Design the seal under a dished aluminium cover on a robot's elbow. It keeps dust and oil mist off two motors and a belt; there is no pressure.

Datum: the elbow's pivot, seen from the cover side, x to the rear and z up, in mm. The cover's rim runs through tangent arcs centred at (0, 0) R79, (-56, 20) R134, (-116, 92) R62 and (-118, 54) R60, then a hollow arc at (-150, -124) R115. The rim is about 5 mm wide. Round each screw it has a boss, 13.7 mm across at the rim.

Five M4 screws sit at (-150, 132), (-2, 133), (69, 12), (-39, -59) and (-148, 13). The cover's wall is only 4 mm thick, and the joint should close to a 1 mm gap. It is opened for belt service. 400 a year.

Five screws up to 148 mm apart cannot press a stiff gasket evenly under a 4 mm cover; the rim would bow between them. Soft foam needs little force, so I use 1.5 mm foam sheet, of closed-cell nitrile rubber, which oil mist neither passes through nor swells. At the 1 mm gap it is squeezed by a third, which also takes up unevenness along the rim.

The shape is flat, so it is die-cut. Its outside follows the cover's rim. The band is 5.5 mm wide, just over the rim's width, so the whole rim bears on foam.

At each screw the band widens into a 13 mm eye, which lies 0.4 mm inside the boss's edge, with an 8 mm hole. It takes a steel spacer ring 8 mm across, 4.5 mm in the bore and 1 mm thick; five rings go with each gasket. The screws, with the rings on them, then hold the gasket in place while the cover goes on, and each boss is sealed round its own screw.

Without the rings, nothing would stop the screws at the 1 mm gap. At only 1 N m an M4 screw pulls with about 1 / (0.2 × 0.004) = 1250 N; on the 117 mm² of an eye with a plain 4.5 mm hole that is 11 N/mm², which crushes soft foam flat. Instead the cover is screwed tight on the rings, and 2.5 mm of foam still seals round each.

The model, in CadQuery:

```python
"""Elbow gasket, drawn flat from the elbow's pivot: y is the brief's z, and the thickness runs along z toward the cover."""

import math
import cadquery as cq

ELBOW_LOBES = [(0, 0, 80), (-56, 20, 135), (-116, 92, 63), (-118, 54, 61), (-150, -124, -114)]
COVER_WALL = 4
FOAM_THICK = 1.5  # the gasket under each cast cover
SPACER_D = 8  # outside of the steel ring round each screw; it is as thick as the squeezed foam, and stops the cover there
SCREW_D = 4
SCREW_SPOTS = [(-150, 132), (-2, 133), (69, 12), (-39, -59), (-148, 13)]
GROW = -1


def outline(circles, grow=0):
    """The sketch that a band takes anticlockwise round circles (x, y, r); a negative r is a hollow."""
    circles = [(x, y, r + grow) for x, y, r in circles]
    normals = [
        math.degrees(math.atan2(yb - ya, xb - xa) - math.acos((ra - rb) / math.hypot(xb - xa, yb - ya)))
        for (xa, ya, ra), (xb, yb, rb) in zip(circles, circles[1:] + circles[:1])
    ]
    sketch = cq.Workplane("XY")
    for k, (x, y, r) in enumerate(circles):
        came, goes = normals[k - 1], normals[k]
        sweep = (goes - came) % 360 if r > 0 else -((came - goes) % 360)
        angles = [math.radians(came + sweep * t) for t in (0, 0.5, 1)]
        start, middle, end = [(x + r * math.cos(a), y + r * math.sin(a)) for a in angles]
        sketch = sketch.lineTo(*start) if k else sketch.moveTo(*start)
        sketch = sketch.threePointArc(middle, end)
    return sketch.close()


def gasket():
    """A band under the rim, with an eye round each screw's spacer ring."""
    eyes = cq.Workplane("XY").pushPoints(SCREW_SPOTS).circle((2 * SCREW_D + 5) / 2).extrude(FOAM_THICK)
    opening = outline(ELBOW_LOBES, GROW - COVER_WALL - 1.5).extrude(FOAM_THICK).cut(eyes)
    rings = cq.Workplane("XY").pushPoints(SCREW_SPOTS).circle(SPACER_D / 2).extrude(FOAM_THICK)
    return outline(ELBOW_LOBES, GROW).extrude(FOAM_THICK).cut(opening).cut(rings)


result = gasket()
```
